- Extends a drone's spine aft, holds the upper end of the steering pivot, limits the steering lever and carries the tail's notched arc.
- Datum: the upright pivot axis, and the height of the spine peg's centre.
- Spine: ends in a flat face 7.0 mm ahead of the pivot, from which a peg 1.5 mm square sticks out 5 mm aft. The face reaches 2.4 mm up.
- Pivot pin: 0.8 mm, knurled over its last 2 mm, entering from below by 2.5 mm; its shoulder bears at 1.5 mm below the datum.
- Lever: hub top at -1.6 mm, plate top at -2.9. Its upright rib, 0.9 mm wide, points aft and must stop at 25 degrees each way with 2 mN m on it.
- Arc: T-shaped foot, 5.4 mm long; stem 0.9 wide, flange 1.7 x 0.5, 1.1 high in all. Its top lies at 2.4 mm.
- A forced tail puts about 14 mN m on the arc.
- Tail: stops at its lowest notch, where its chin, 0.7 mm wide on each side of the arc, lands on the bracket 1.6 mm ahead of the pivot and 2.4 mm up.
- 20,000 a year.

Two slots facing forward solve the fastening. The peg enters a 1.55 mm square socket, which cannot turn and leaves room for glue. The arc's foot slides into a T-slot above it, and the spine's face then shuts that slot, so the arc needs no fastener. Both openings face the same way, so one slide in the mould forms them.

The body is a 3 mm square bar in PA6, rounded at the pivot, with a 0.9 mm deck over the front part for the T-slot. The tail's chin lands on this deck, 0.65 mm ahead of its rear end. The pin's bore is 0.79 mm, a light press; moulded to 0.02 mm each way, it can come out wider than the pin, so the pin's knurl does the holding.

Two round fingers of 1.2 mm hang 1.1 mm down, 3 mm from the pivot and 45.5 degrees either side of aft. There the 0.9 mm rib meets them at exactly 25 degrees. The rib touches them 2.8 mm from the pivot, so each takes 2/2.8 = 0.7 N. They end 0.3 mm above the lever's plate, and 0.8 mm webs tie them to the bar.

The model, in FreeCAD:

```python
"""Steering bracket. X runs aft and Z up; the pivot's axis stands at X = 63.5, Y = 0, and the spine peg's centre lies at Z = -1."""

import FreeCAD as App
import Part
from FreeCAD import Vector
from math import acos, asin, atan2, cos, degrees, hypot, radians, sin

WALL, THIN_WALL = 0.8, 0.65  # the fingers' webs; behind the arc's foot
LIGHT_PRESS = 0.01
PLAY = 0.06
GLUE_GAP = 0.05
END_PLAY = 0.1
LEAD_IN = 0.15
PIN_D = 0.8
SPINE_Z, PEG_W, PEG_L = -1, 1.5, 5
TAIL_BOSS_D = 3
SECOND_MODULE, WHEEL_PINION_TEETH, SECTOR_TEETH = 0.25, 10, 58
WHEEL_X = 55
PIVOT_X = WHEEL_X + SECOND_MODULE * (WHEEL_PINION_TEETH + SECTOR_TEETH) / 2
BRACKET_X = WHEEL_X + TAIL_BOSS_D / 2
BRACKET_W = 3
BRACKET_UNDER = SPINE_Z - BRACKET_W / 2
STEER_RANGE = 25
GEAR_T = 0.9
LEVER_Z = -4.8
LEVER_RIB_W = 0.9
STOP_R, STOP_D = 3, 1.2
ARC_T = 0.9
ARC_FOOT_L, ARC_FOOT_H, ARC_FLANGE_W, ARC_FLANGE_T, DECK_H = 5.4, 1.1, 1.7, 0.5, 0.9
SIDES = (-1, 1)


def polar(radius, angle):
    return (radius * cos(radians(angle)), radius * sin(radians(angle)))


def lobe(a, ra, b, rb):
    """Two circles and the tangents between them."""
    way = degrees(atan2(b[1] - a[1], b[0] - a[0]))
    lean = degrees(acos((ra - rb) / hypot(b[0] - a[0], b[1] - a[1])))
    near = [Vector(*a, 0) + Vector(*polar(ra, way + turn), 0) for turn in (lean, 180, -lean)]
    far = [Vector(*b, 0) + Vector(*polar(rb, way + turn), 0) for turn in (-lean, 0, lean)]
    edges = [
        Part.Arc(*near).toShape(),
        Part.LineSegment(near[2], far[0]).toShape(),
        Part.Arc(*far).toShape(),
        Part.LineSegment(far[2], near[0]).toShape(),
    ]
    return Part.Face(Part.Wire(edges))


def bore(diameter, z0, z1):
    """A hole from z0 to z1 with a lead-in at each mouth."""
    r = diameter / 2
    points = [(0, z0), (r + LEAD_IN / 2, z0), (r, z0 + LEAD_IN), (r, z1 - LEAD_IN), (r + LEAD_IN / 2, z1), (0, z1), (0, z0)]
    profile = Part.Face(Part.makePolygon([Vector(x, 0, z) for x, z in points]))
    return profile.revolve(Vector(0, 0, 0), Vector(0, 0, 1), 360)


STOP_X, STOP_Y = polar(STOP_R, STEER_RANGE + degrees(asin((STOP_D + LEVER_RIB_W) / 2 / STOP_R)))
STOPS = [(PIVOT_X + STOP_X, side * STOP_Y) for side in SIDES]


def arc_foot(play):
    """T-section of the notched arc's foot, hanging from Z = 0."""
    stem = (ARC_T + play) / 2
    flange = (ARC_FLANGE_W + play) / 2
    middle = ARC_FLANGE_T / 2 - ARC_FOOT_H
    upper = middle + (ARC_FLANGE_T + play) / 2
    lower = middle - (ARC_FLANGE_T + play) / 2
    points = [
        (-stem, 0), (-stem, upper), (-flange, upper), (-flange, lower),
        (flange, lower), (flange, upper), (stem, upper), (stem, 0), (-stem, 0),
    ]
    return Part.Face(Part.makePolygon([Vector(0, y, z) for y, z in points]))


under, top = BRACKET_UNDER, BRACKET_UNDER + BRACKET_W
half = BRACKET_W / 2
outline = Part.Wire([
    Part.LineSegment(Vector(BRACKET_X, -half, under), Vector(PIVOT_X, -half, under)).toShape(),
    Part.Arc(Vector(PIVOT_X, -half, under), Vector(PIVOT_X + half, 0, under), Vector(PIVOT_X, half, under)).toShape(),
    Part.LineSegment(Vector(PIVOT_X, half, under), Vector(BRACKET_X, half, under)).toShape(),
    Part.LineSegment(Vector(BRACKET_X, half, under), Vector(BRACKET_X, -half, under)).toShape(),
])
bracket = Part.Face(outline).extrude(Vector(0, 0, BRACKET_W))

parts = []
for stop in STOPS:  # two fingers stop the lever
    finger = lobe((PIVOT_X, 0), STOP_D / 2 + 0.2, stop, STOP_D / 2 + 0.1)
    parts.append(finger.translated(Vector(0, 0, under)).extrude(Vector(0, 0, WALL)))
    stop_h = under - LEVER_Z - GEAR_T - 3 * END_PLAY
    parts.append(Part.makeCylinder(STOP_D / 2, stop_h, Vector(*stop, under - stop_h)))

# the notched arc slides into this deck, and the spine shuts it in
parts.append(Part.makeBox(ARC_FOOT_L + THIN_WALL, BRACKET_W, DECK_H, Vector(BRACKET_X, -half, top)))
bracket = bracket.multiFuse(parts).removeSplitter()

foot = arc_foot(PLAY).translated(Vector(BRACKET_X, 0, top + DECK_H))
bracket = bracket.cut(foot.extrude(Vector(ARC_FOOT_L + PLAY, 0, 0)))
bracket = bracket.cut(bore(PIN_D - LIGHT_PRESS, under, top).translated(Vector(PIVOT_X, 0, 0)))
peg_w = PEG_W + GLUE_GAP
bracket = bracket.cut(Part.makeBox(PEG_L + 2 * END_PLAY, peg_w, peg_w, Vector(BRACKET_X, -peg_w / 2, SPINE_Z - peg_w / 2)))

result = bracket.removeSplitter()
Part.show(result)
```
